Two people carry a 42 kg robot into place by two handles, which they then unscrew and keep for the next move. Design the upright grip for one of them, 200 a year.

It stands on a flat handle plate, 5 mm thick, with two 5.5 mm holes 106 mm apart. M5 screws, 12 mm long, come up through these from below. Nothing limits the height above the plate that matters here. The grip takes half the robot's weight, 206 N; allow twice that for a jerk. Whoever unpacks the machine must see at once that the handles don't belong to it in service.

A bent round bar is the cheapest grip that has no edges for the hand. I take 10 mm mild steel, which bends cold to the 13 mm centreline radius used at both corners, and paint it orange so that nobody leaves it on.

For strength I treat the bar as simply supported over 106 mm with the doubled load, 412 N, in the middle: 412 x 106 / 4 = 10.9 N m. A 10 mm bar has a modulus of 98 mm³, so the stress is 111 MPa, under half of the steel's 235 MPa yield. The stiff corners reduce it further.

Both ends are tapped M5, 8.5 mm deep. The screws reach 7 mm in after passing the plate, so they don't bottom. The bar's centre (`GRIP_H`) stands 45 mm above the plate. That leaves 96 mm between the legs for the hand, and 40 mm under the bar. A bar at 24 mm would leave only 19 mm. This is too little to carry by: a large man's fingers are over 20 mm thick at the knuckles, and thick gloves would be ruled out altogether. The height is free, and the span and its stress are the same at either height.

CAD program (CadQuery, mm):

```python
"""Near grip."""

import cadquery as cq

PITCH = {2: 0.4, 2.5: 0.45, 3: 0.5, 4: 0.7, 5: 0.8, 6: 1, 8: 1.25}
GRIP_D, GRIP_H, GRIP_BEND = 10, 45, 13  # the height leaves 40 under the bar for the fingers
NEAR_FEET = (-53, 53)


def drill(body, mouths, d, depth):
    return body.cut(cq.Workplane("XY").pushPoints(mouths).circle(d / 2).extrude(depth))


def tap(body, mouths, m, depth):
    """A blind thread, its core hole two pitches deeper."""
    body = drill(body, mouths, m, depth)
    return drill(body, mouths, round(m - PITCH[m], 1), depth + 2 * PITCH[m])


y0, y1 = NEAR_FEET

path = (
    cq.Workplane("YZ")
    .moveTo(y0, 0)
    .lineTo(y0, GRIP_H - GRIP_BEND)
    .tangentArcPoint((y0 + GRIP_BEND, GRIP_H), relative=False)
    .lineTo(y1 - GRIP_BEND, GRIP_H)
    .tangentArcPoint((y1, GRIP_H - GRIP_BEND), relative=False)
    .lineTo(y1, 0)
)

p = cq.Workplane("XY", origin=(0, y0, 0)).circle(GRIP_D / 2).sweep(path)
p = tap(p, [(0, y) for y in NEAR_FEET], 5, 8.5)

result = p
```
